A pump motor that runs permanently under fresh or salt water needs a watertight, insulating body that also carries its heat away and lets it stand on a basin floor. Take the motor's axis and front face as datum. The motor is 127 mm in diameter and 122 mm long, with bolt heads and an earth screw up to 5 mm behind it and bolt tips 7 mm in front. A bracket tube of about 80 mm diameter runs forward from the front face, with two grooves 3.5 and 7.5 mm ahead of it. Above the shell lies a capacitor 50 mm wide, 76 to 113 mm behind the datum, its top 95 mm above the axis. A 7.8 mm cord leaves upward about 5 mm behind the datum. The motor's leads come out of the top of the shell through a 16 mm grommet 20 mm behind the datum; three splices lie just ahead of the capacitor, 77 mm above the axis, and an earth lead runs on beneath the capacitor to the earth screw. Losses are about 110 W, the pump weighs under 8.5 kg, and 4,000 bodies are needed a year.

Water must not reach any joint of the motor, so I cast filled epoxy straight round it. A separate case would need seals at the cord and the tube, and would trap insulating air.

The body is a round block of 70.5 mm radius and 143 mm length. That leaves about 6 to 7 mm of resin round the shell and just over 4 mm behind the earth screw. With a conductivity of 0.6 W/m K, 110 W costs about 25 K through the resin.

A hump 66 mm wide and 100.5 mm above the axis covers the capacitor by about 5 mm and takes the wiring and cord. The resin flows into the tube's two grooves, which lock it lengthwise.

The mould is open at the front face, so the block narrows by 0.5 mm a side toward the rear and lifts out forward. The underside stays level. A foot 102 mm wide and 33 mm long at the front stops the round body from rolling.

CAD program (CadQuery, mm):

```python
"""Encapsulation.

The origin is on the motor's axis at the resin's front face, 12 mm ahead of the motor's front face; z points forward and y up.
A station, named ..._AT, is measured along z from that origin.
"""

import math
import cadquery as cq

BODY_R = 70.5
BODY_L = 143
BODY_DRAFT = 0.5  # a side over the length; the underside stays level with the foot
HUMP_W, HUMP_TOP, HUMP_R = 66, 100.5, 7
FOOT_W, FOOT_L, FOOT_R = 102, 33, 3
GUSSET, GUSSET_L = 4, 30
MENISCUS, MENISCUS_W = 0.8, 2.1  # the resin climbs the mould's wall round the front face; its crest is blunt
CORD_D, CORD_AT = 7.8, -17
CORD_PAD = (20, 12, 0.3)  # mark of the mould's cord clamp: front and rear width, height
CORD_BEND, JACKET_AT = 27.5, -44  # the jacket ends where its bend does
LEADS_Y, EARTH_LEAD_Y, BRANCH_AT, SPLICES_AT, SPLICE_PITCH = 77, 68.3, -58, -73, 5
M4 = 4
PAN_HEAD = (8, 3.1, 1.4)
SEALING_WASHER_T = 1
BRACKET_AT, BRACKET_L = -12, 67  # buried depth
BRACKET_R = 40.9
BRACKET_DRAFT = 1
PILOT_D = 36
PILOT_L = 3
RESIN_KEYS, RESIN_KEY_W, RESIN_KEY_D = (3.5, 7.5), 2, 78  # grooves that the resin fills
HOUSING_AT = BRACKET_AT + BRACKET_L
MOTOR_D = 127
MOTOR_L = 122
BOLT_CIRCLE = 113
BOLT_L = 130
EARTH_R = 51
GROMMET_AT = -32
REAR_AT = BRACKET_AT - MOTOR_L
CAPACITOR, CAPACITOR_AT, CAPACITOR_Y = (50, 25, 37), -88, 70
BED_X, BED_W, BED_L = 14, 12, 25


def lean(length, degrees):
    return length * math.tan(math.radians(degrees))


def circle_of(diameter, angles):
    return [(diameter / 2 * math.cos(math.radians(a)), diameter / 2 * math.sin(math.radians(a))) for a in angles]


BOLT_PLACES = circle_of(BOLT_CIRCLE, range(45, 360, 90))


def turned(*corners):
    """A solid of revolution through corners (r, z)."""
    return cq.Workplane("XZ").polyline(corners).close().revolve(360, (0, 0, 0), (0, 1, 0))


def make_capacitor_bed():
    """Epoxy putty that sticks the capacitor on the shell for the pour"""
    return (
        cq.Workplane(origin=(0, CAPACITOR_Y / 2, CAPACITOR_AT - CAPACITOR[2] / 2))
        .pushPoints([(-BED_X, 0), (BED_X, 0)])
        .box(BED_W, CAPACITOR_Y, BED_L)
    )


def cross_recess(top):
    slot = (
        cq.Workplane("XZ")
        .polyline([(-2.3, top), (-0.7, top - 2.4), (0.7, top - 2.4), (2.3, top)])
        .close()
        .extrude(0.5, both=True)
    )
    return slot.union(slot.rotate((0, 0, 0), (0, 0, 1), 90))


def domed_screw(diameter, length, head_d, head_h, edge):
    rise = head_h - edge
    dome_r = ((head_d / 2) ** 2 + rise**2) / (2 * rise)
    half = math.asin(head_d / 2 / dome_r) / 2
    return (
        cq.Workplane("XZ")
        .moveTo(head_d / 2, edge)
        .lineTo(head_d / 2, 0)
        .lineTo(diameter / 2, 0)
        .lineTo(diameter / 2, -length)
        .lineTo(0, -length)
        .lineTo(0, head_h)
        .threePointArc(
            (dome_r * math.sin(half), head_h - dome_r * (1 - math.cos(half))),
            (head_d / 2, edge),
        )
        .close()
        .revolve(360, (0, 0, 0), (0, 1, 0))
        .cut(cross_recess(head_h))
    )


def make_through_bolt():
    return domed_screw(M4, BOLT_L, *PAN_HEAD)


def make_nut():
    return cq.Workplane().polygon(6, 7 / math.cos(math.radians(30))).extrude(3.2)


def make_fastener():
    """The room of a through bolt with its nut and sealing washers"""
    head_at = REAR_AT - SEALING_WASHER_T
    fastener = make_through_bolt().rotate((0, 0, 0), (1, 0, 0), 180).translate((0, 0, head_at))
    for station in (head_at, BRACKET_AT):
        fastener = fastener.union(cq.Workplane(origin=(0, 0, station)).circle(7.9 / 2).extrude(SEALING_WASHER_T))
    return fastener.union(make_nut().translate((0, 0, BRACKET_AT + SEALING_WASHER_T)))


def make_capacitor():
    width, height, length = CAPACITOR
    return (
        cq.Workplane(origin=(0, CAPACITOR_Y + height / 2, CAPACITOR_AT))
        .rect(width, height)
        .extrude(-length)
        .edges("|Z")
        .fillet(1.5)
    )


def body_section(draft, station):
    side, top = HUMP_W / 2 - draft, HUMP_TOP - draft
    foot = math.sqrt((BODY_R - draft) ** 2 - side**2) - draft
    return (
        cq.Workplane(origin=(0, 0, station))
        .moveTo(side, foot)
        .lineTo(side, top - HUMP_R)
        .tangentArcPoint((side - HUMP_R, top), relative=False)
        .lineTo(HUMP_R - side, top)
        .tangentArcPoint((-side, top - HUMP_R), relative=False)
        .lineTo(-side, foot)
        .threePointArc((0, -BODY_R), (side, foot))
        .close()
        .val()
    )


def lead_room(diameter, bend, *corners):
    """The room of a bundle through (height, station) corners; the resin really closes round each wire"""
    points = [cq.Vector(0, y, z) for y, z in corners]
    path = cq.Wire.makePolygon(points).fillet(bend)
    start = cq.Plane(origin=points[0], normal=points[1] - points[0])
    return cq.Workplane(start).circle(diameter / 2).sweep(path)


def potted_motor():
    """The room that the closed and wired motor takes in the mould"""
    tube, top = BRACKET_R - lean(BRACKET_L, BRACKET_DRAFT), MOTOR_D / 2
    drop, under = JACKET_AT + CORD_BEND, top + 6.5
    room = turned(
        (0, REAR_AT), (13.5, REAR_AT), (14, REAR_AT - PILOT_L), (PILOT_D / 2, REAR_AT - PILOT_L), (PILOT_D / 2, REAR_AT),
        (top, REAR_AT), (top, BRACKET_AT), (tube, BRACKET_AT), (BRACKET_R, HOUSING_AT), (0, HOUSING_AT),
    )
    room = room.edges(cq.selectors.RadiusNthSelector(0)).fillet(1)
    for z in RESIN_KEYS:
        key = cq.Workplane(origin=(0, 0, BRACKET_AT + z)).circle(MOTOR_D / 2).circle(RESIN_KEY_D / 2).extrude(RESIN_KEY_W)
        room = room.cut(key)

    fastener = make_fastener()
    for x, y in BOLT_PLACES:
        room = room.union(fastener.translate((x, y, 0)))

    grommet = cq.Workplane("XZ", origin=(0, top + 2, GROMMET_AT)).circle(8).extrude(4).faces(">Y").edges().fillet(0.8)
    room = room.union(make_capacitor_bed()).union(grommet).union(make_capacitor())

    room = room.union(
        lead_room(CORD_D + 0.2, CORD_BEND, (LEADS_Y + CORD_BEND + 1, drop), (LEADS_Y, drop), (LEADS_Y, SPLICES_AT))
    )
    room = room.union(
        lead_room(6, 6, (top, GROMMET_AT), (under, GROMMET_AT), (under, GROMMET_AT - 11), (LEADS_Y, BRANCH_AT + 3), (LEADS_Y, SPLICES_AT))
    )
    # three insulated crimp splices, side by side
    splices = (
        cq.Workplane(origin=(0, LEADS_Y, BRANCH_AT + 4))
        .slot2D(3 * SPLICE_PITCH + 2, 9)
        .extrude(CAPACITOR_AT - BRANCH_AT - 4)
    )
    room = room.union(splices)
    room = room.union(
        lead_room(4.6, 6, (LEADS_Y, BRANCH_AT), (EARTH_LEAD_Y, SPLICES_AT - 4), (EARTH_LEAD_Y, REAR_AT - 1.5), (EARTH_R, REAR_AT - 1.5))
    )
    # earth screw and its terminal
    earth = cq.Workplane(origin=(0, EARTH_R + 4, REAR_AT)).slot2D(16.8, 8.8, 90).extrude(-4.8)
    return room.union(earth)


shoulder, tube = math.sqrt(BODY_R**2 - (HUMP_W / 2) ** 2), BRACKET_R - lean(HOUSING_AT, BRACKET_DRAFT)
front, rear, proud = CORD_PAD

block = cq.Workplane(obj=cq.Solid.makeLoft([body_section(0, 0), body_section(BODY_DRAFT, -BODY_L)], True))
block = block.faces("<Z").edges().fillet(2)

foot = (
    cq.Workplane(origin=(0, -BODY_R * 3 / 4, 0))
    .rect(FOOT_W, BODY_R / 2)
    .extrude(-FOOT_L)
    .edges("|Z")
    .fillet(FOOT_R)
)
block = block.union(foot)

gusset_low = HUMP_W / 2 + GUSSET
gusset_high = gusset_low - lean(2 * GUSSET, 30)
gussets = (
    cq.Workplane(origin=(0, shoulder, 0))
    .polyline([(-gusset_low, -GUSSET), (gusset_low, -GUSSET), (gusset_high, GUSSET), (-gusset_high, GUSSET)])
    .close()
    .extrude(-GUSSET_L)
)
block = block.union(gussets)

level = block.faces(">Z").val().outerWire()
crest = cq.Solid.extrudeLinear(level, [], cq.Vector(0, 0, MENISCUS))
inner = level.offset2D(MENISCUS - MENISCUS_W, "intersection")[0]
dish = (
    cq.Workplane(obj=cq.Solid.extrudeLinear(inner, [], cq.Vector(0, 0, 2 * MENISCUS)))
    .faces("<Z")
    .edges()
    .chamfer(MENISCUS)
)
block = block.union(cq.Workplane(obj=crest)).cut(dish)

cord_pad = (
    cq.Workplane("XZ", origin=(0, HUMP_TOP + proud, 0))
    .polyline([(-front / 2, 0), (-rear / 2, CORD_AT), (rear / 2, CORD_AT), (front / 2, 0)])
    .close()
    .extrude(2)
)
block = block.union(cord_pad)
block = block.union(turned((0, 0), (tube + 1.8, 0), (tube + 0.3, 1), (0, 1)))  # the resin creeps up the bracket

result = block.cut(potted_motor())
```
